The upright motor of a benchtop centrifuge, 45 mm in diameter, has to be joined to three rubber mounts below it, and a small vibration sensor must ride along. From the motor's axis, its M4 screws lie at 16 mm radius at 60, 180 and 300 degrees round a bearing that needs a 16 mm opening; the mounts, 15 mm wide with M4 studs, lie at 31 mm radius at 0, 120 and 240 degrees, and the sensor's two press-in M3 posts stand 15 mm apart across the −60 degree line, 29 mm out. Imbalance pulls with 18 N, in turn to all sides, 80 mm above this joint. Plan on 10,000 a year.

All the interfaces lie in one plane, so a flat blank is enough: 2 mm galvanised steel, pierced and blanked in one stroke, which also holds the hole pattern true.

The outline is a triangle with 8 mm lobes round the mounts. That covers the mounts' 15 mm faces and leaves 5.7 mm of metal outside each 4.5 mm hole. A tongue, 30 mm wide and reaching 37 mm from the axis, carries the sensor beyond the motor's case; its two 4.2 mm holes take the press-in posts. The inner corners of the tongue are rounded by 3 mm.

The load is modest. 18 N at 80 mm is 1.44 N m, which puts 31 N on one mount. When that mount pulls, the sheet bends at the two nearest motor screws, 23 mm further in, where 36 mm of its width is left between the holes: 31 × 23 / (36 × 2² / 6) = 30 MPa.

The model, in CadQuery:

```python
"""Motor flange."""

from math import cos, radians, sin
import cadquery as cq

M4_CLEAR = 4.5
MOUNT_R = 31
FLANGE_T, FLANGE_LOBE, FLANGE_EYE, MOTOR_SCREW_R = 2, 8, 16, 16
SENSOR_R = 29
SENSOR_TURN = -60
SENSOR_PITCH = 15
SENSOR_TONGUE = (37, 30)


def near(*points):
    first, second = [cq.selectors.NearestToPointSelector((*point, FLANGE_T / 2)) for point in points]
    return first + second


def polar(radius, angle):
    return radius * cos(radians(angle)), radius * sin(radians(angle))


def ring(radius, start=0):
    return [polar(radius, start + a) for a in (0, 120, 240)]


MOUNTS = ring(MOUNT_R)
MOTOR_SCREWS = ring(MOTOR_SCREW_R, 60)
SENSOR_AT = cq.Plane.XY().rotated((0, 0, SENSOR_TURN))
SENSOR_SCREWS = [(SENSOR_R, s * SENSOR_PITCH / 2) for s in (-1, 1)]  # in SENSOR_AT
CLINCH_HOLE = 4.2  # for an M3 standoff

tongue = (
    cq.Workplane(SENSOR_AT)
    .center(SENSOR_TONGUE[0] / 2, 0)
    .rect(*SENSOR_TONGUE)
    .extrude(FLANGE_T)
    .edges("|Z")
    .fillet(4)
)
clinch_holes = cq.Workplane(SENSOR_AT).pushPoints(SENSOR_SCREWS).circle(CLINCH_HOLE / 2).extrude(FLANGE_T)
screw_holes = cq.Workplane("XY").pushPoints(MOUNTS + MOTOR_SCREWS).circle(M4_CLEAR / 2).extrude(FLANGE_T)
eye = cq.Workplane("XY").circle(FLANGE_EYE / 2).extrude(FLANGE_T)  # clears the motor's rear bearing

flange = (
    cq.Workplane("XY")
    .polygon(3, 2 * (MOUNT_R + 2 * FLANGE_LOBE))
    .extrude(FLANGE_T)
    .edges("|Z")
    .fillet(FLANGE_LOBE)
    .union(tongue)
    .edges("|Z")
    .edges(near(*[polar(SENSOR_R, SENSOR_TURN + s * 30) for s in (-1, 1)]))
    .fillet(3)
    .cut(clinch_holes)
    .cut(screw_holes)
    .cut(eye)
)

result = flange
```
